- Front, sloping panel face, deck and rear of a benchtop spin coater's cabinet. It keeps photoresist, PGMEA and isopropanol off the electrics.
- Datum, in mm: spindle axis and bottom edge; x right, y rearward, z up.
- Side walls close it at x = ±175. Base plate 343 × 443, centred at y = −52.
- Deck at z = 275, under a lid of 350 × 346 centred on the axis. A bowl hangs below, 304 inside, flange 330.
- A gasketed control panel, 340 × 120 with six M3 screws on 330 × 110, lies on a 34° slope. Parts behind it need 314 × 94.
- Rear (x, z): M4 hinge screws (±123 and ±157, 263) into welded bars inside; inlet C14 (120, 63); vacuum trap (−120, 144 to 165); M14 unions (−120, 22) and (−45, 155); 10 mm drain (0, 155); M6 lid stops (±140, 221.6); M4 earth stud (105, 115); hatch cover 178 × 132 (0, 76), with four M4 screws on 162 × 100.
- Hoses are joined by hand from behind.
- At least 40 W of heat must escape.
- 100 a year.

The skin must shed solvent and hold many openings in fixed places. It is 1.5 mm 304 sheet, laser cut flat with its holes and then bent three times. Front, slope, deck and rear are one strip, so no seam crosses the top. The side walls are welded inside its ends and the whole is polished.

The deck opening is 304 mm, like the bowl, whose 330 mm flange laps 13 mm under the edge for a tight weld. The 314 × 94 mm panel window leaves 15.7 mm of slope above and below it. That takes the gasket and the 4.2 mm holes for clinch nuts.

The hinge holes are 5.5 mm for M4 screws, because the threads sit in welded bars whose position scatters. A 144 × 120 mm hatch lets a hand reach the hoses. Eleven slots of 5 × 40 mm, about 2,100 mm² together, let warm air out.

These slots begin 87 mm below the deck, right over the mains inlet. Left bare, they would let in solvent that runs off the deck's rear edge, and it could reach live tabs. So a drip rail lies above them, 10 mm deep with a 5 mm upturned lip, welded tight to the rear wall from x = 20 to 170. It falls from z = 203 to 193, so that it drains beside the inlet. It is 1 mm 304 sheet, as so short a lip is hard to bend in 1.5 mm.

Bending needs no mould, which suits 100 a year.

The model, in FreeCAD:

```python
"""Cabinet shell."""

import math
import FreeCAD as App
import Part
from FreeCAD import Vector

CLEAR = {3: 3.4, 4: 4.5, 5: 5.5, 6: 6.6}  # clearance holes
CLINCH_HOLE = {3: 4.2, 4: 5.4}  # for self-clinching nuts
WIDTH, HEIGHT = 350, 275
DECK_L, SLOPE_RUN, SLOPE_DROP = 346, 104, 70
SHEET, BEND_R = 1.5, 2  # the welded edges along the side walls are dressed round by hand and drawn square
WELL_D = 304
WINDOW_W, WINDOW_H, WINDOW_R = 314, 94, 5  # under the control panel
HATCH_W, HATCH_H, HATCH_Z = 144, 120, 76  # service opening in the rear wall
CABINET_STUD = (105, 115)  # earth stud in the rear wall
REAR_Y, KNEE_Y = DECK_L / 2, -DECK_L / 2
FRONT_Y = KNEE_Y - SLOPE_RUN
SLOPE = math.degrees(math.atan2(SLOPE_DROP, SLOPE_RUN))
VENT_L, VENT_W, VENT_PITCH = 40, 5, 12
COVER_SCREWS = [(x, y) for x in (-81, 81) for y in (-50, 50)]
REAR_VENTS, REAR_VENTS_AT = 11, (-90, 92)
DRIP_FROM, DRIP_TO = (20, 203), (170, 193)  # the drip rail's high and low end, as (x, z)
DRIP_DEEP, DRIP_LIP, DRIP_T = 10, 5, 1
TRAP_AT, TRAP_PORT_HOLE = (120, 45), 18  # the middle of the trap head's lower edge
INLET_AT, BULKHEAD_AT, DRAIN_AT, WEEP_AT = (-120, -13), (120, -54), (0, 79), (45, 79)
DRAIN_GROMMET_HOLE = 16
INLET_CUT_W = 27.5
INLET_CUT_H = 32
INLET_SCREW_X = 20
BULKHEAD_THREAD = 14
LID_H = 30
LID_STOP = 210
HINGE_X, HINGE_BACK, HINGE_UP = 140, 10, 8
HINGE_HOLES = 34
HINGE_DROP = 20
REST_D = 20
REST_L = 68
REST_NOSE = 13
REST_HOLE = 8
REST_SLANT = math.radians(LID_STOP - 180)
REST_DROP = (LID_H - HINGE_UP) / math.cos(REST_SLANT) + (REST_L - REST_NOSE - HINGE_BACK) * math.tan(REST_SLANT) + REST_D / 2  # from the hinge's pin
HINGE_SCREW_XS = [side * HINGE_X + end * HINGE_HOLES / 2 for side in (-1, 1) for end in (-1, 1)]
PANEL_SCREWS = [(x, y) for x in (-165, 0, 165) for y in (-55, 55)]
TRAP_PORT_Z = 23
TRAP_INLET_Z = 44
TRAP_SCREWS = 38
TRAP_RISERS = 26
TRAP_PORT_SPOTS = [(0, TRAP_INLET_Z), *[(side * TRAP_RISERS / 2, TRAP_PORT_Z) for side in (1, -1)]]  # spindle, valve, vacuum switch
SLOPE_FACE = App.Placement(Vector(0, KNEE_Y - SLOPE_RUN / 2, HEIGHT - SLOPE_DROP / 2), App.Rotation(Vector(1, 0, 0), SLOPE))
HATCH_FACE = App.Placement(Vector(0, REAR_Y, HATCH_Z), App.Rotation(Vector(0, 0, 1), 180) * App.Rotation(Vector(1, 0, 0), 90))
REAR_FACE = App.Placement(Vector(0, REAR_Y, 0), App.Rotation(Vector(1, 0, 0), 90))
CUT = 2 * SHEET  # reach of the cutters to each side of the face


def pair(across, at=(0, 0)):
    return [(at[0] + i * across / 2, at[1]) for i in (-1, 1)]


def cabinet_profile(inset):
    """The cabinet seen from the side, so far inside its skin."""
    knee, brow = inset * math.tan(math.radians(SLOPE / 2)), inset * math.tan(math.radians(45 - SLOPE / 2))
    points = [(FRONT_Y + inset, 0), (REAR_Y - inset, 0), (REAR_Y - inset, HEIGHT - inset), (KNEE_Y + knee, HEIGHT - inset),
              (FRONT_Y + inset, HEIGHT - SLOPE_DROP - brow)]
    return Part.Face(Part.makePolygon([Vector(-WIDTH / 2, y, z) for y, z in points + points[:1]]))


def cabinet_body(inset):
    """The profile over the full width, with its bends rounded."""
    body = cabinet_profile(inset).extrude(Vector(WIDTH, 0, 0))
    bends = [e for e in body.Edges if abs(e.CenterOfMass.x) < 1 and e.CenterOfMass.z > 1]
    return body.makeFillet(BEND_R + SHEET - inset, bends)


def hole(radius, at=(0, 0)):
    return Part.makeCylinder(radius, 2 * CUT, Vector(at[0], at[1], -CUT))


def rounded_window(width, height, radius, at=(0, 0)):
    box = Part.makeBox(width, height, 2 * CUT, Vector(at[0] - width / 2, at[1] - height / 2, -CUT))
    return box.makeFillet(radius, [e for e in box.Edges if abs(e.CenterOfMass.z) < 0.01])


def vent(x, y):
    """An upright slot."""
    r, h = VENT_W / 2, (VENT_L - VENT_W) / 2
    a, b = Vector(x + r, y - h, -CUT), Vector(x + r, y + h, -CUT)
    c, d = Vector(x - r, y + h, -CUT), Vector(x - r, y - h, -CUT)
    outline = Part.Wire([
        Part.LineSegment(a, b).toShape(),
        Part.Arc(b, Vector(x, y + h + r, -CUT), c).toShape(),
        Part.LineSegment(c, d).toShape(),
        Part.Arc(d, Vector(x, y - h - r, -CUT), a).toShape(),
    ])
    return Part.Face(outline).extrude(Vector(0, 0, 2 * CUT))


def drip_rail():
    """It leads solvent on the rear wall past the vents and the mains inlet. Its small bend is drawn square."""
    (x, z), (end_x, end_z) = DRIP_FROM, DRIP_TO
    points = [(0, 0), (DRIP_DEEP, 0), (DRIP_DEEP, DRIP_LIP), (DRIP_DEEP - DRIP_T, DRIP_LIP), (DRIP_DEEP - DRIP_T, DRIP_T), (0, DRIP_T)]
    section = Part.Face(Part.makePolygon([Vector(x, REAR_Y + out, z + up) for out, up in points + points[:1]]))
    return section.extrude(Vector(end_x - x, 0, end_z - z))


def placed(shapes, placement):
    return [s.transformed(placement.toMatrix()) for s in shapes]


shell = cabinet_body(0).cut(cabinet_body(SHEET))

well = hole(WELL_D / 2).translated(Vector(0, 0, HEIGHT))

slope_cuts = [rounded_window(WINDOW_W, WINDOW_H, WINDOW_R)]
slope_cuts += [hole(CLINCH_HOLE[3] / 2, at) for at in PANEL_SCREWS]

hatch_cuts = [rounded_window(HATCH_W, HATCH_H, 5)]
hatch_cuts += [hole(CLINCH_HOLE[4] / 2, at) for at in COVER_SCREWS]
hatch_cuts += [vent(REAR_VENTS_AT[0] + (i - (REAR_VENTS - 1) / 2) * VENT_PITCH, REAR_VENTS_AT[1]) for i in range(REAR_VENTS)]
hatch_cuts.append(rounded_window(INLET_CUT_W, INLET_CUT_H, 1.5, INLET_AT))
hatch_cuts += [hole(CLEAR[3] / 2, at) for at in pair(2 * INLET_SCREW_X, INLET_AT)]
hatch_cuts += [hole(TRAP_PORT_HOLE / 2, (TRAP_AT[0] + x, TRAP_AT[1] + y)) for x, y in TRAP_PORT_SPOTS]
hatch_cuts += [hole(CLEAR[4] / 2, at) for at in pair(TRAP_SCREWS, (TRAP_AT[0], TRAP_AT[1] + TRAP_INLET_Z))]
hatch_cuts += [hole(BULKHEAD_THREAD / 2 + 0.25, at) for at in (BULKHEAD_AT, WEEP_AT)]
hatch_cuts.append(hole(DRAIN_GROMMET_HOLE / 2, DRAIN_AT))

rear_cuts = [hole(CLEAR[5] / 2, (x, HEIGHT + HINGE_UP - HINGE_DROP)) for x in HINGE_SCREW_XS]  # wide, for the scatter of the welded backings
rear_cuts += [hole(REST_HOLE / 2, at) for at in pair(2 * HINGE_X, (0, HEIGHT + HINGE_UP - REST_DROP))]
rear_cuts.append(hole(4 / 2, CABINET_STUD))

result = shell.cut([well] + placed(slope_cuts, SLOPE_FACE) + placed(hatch_cuts, HATCH_FACE) + placed(rear_cuts, REAR_FACE)).fuse(drip_rail())
Part.show(result)
```
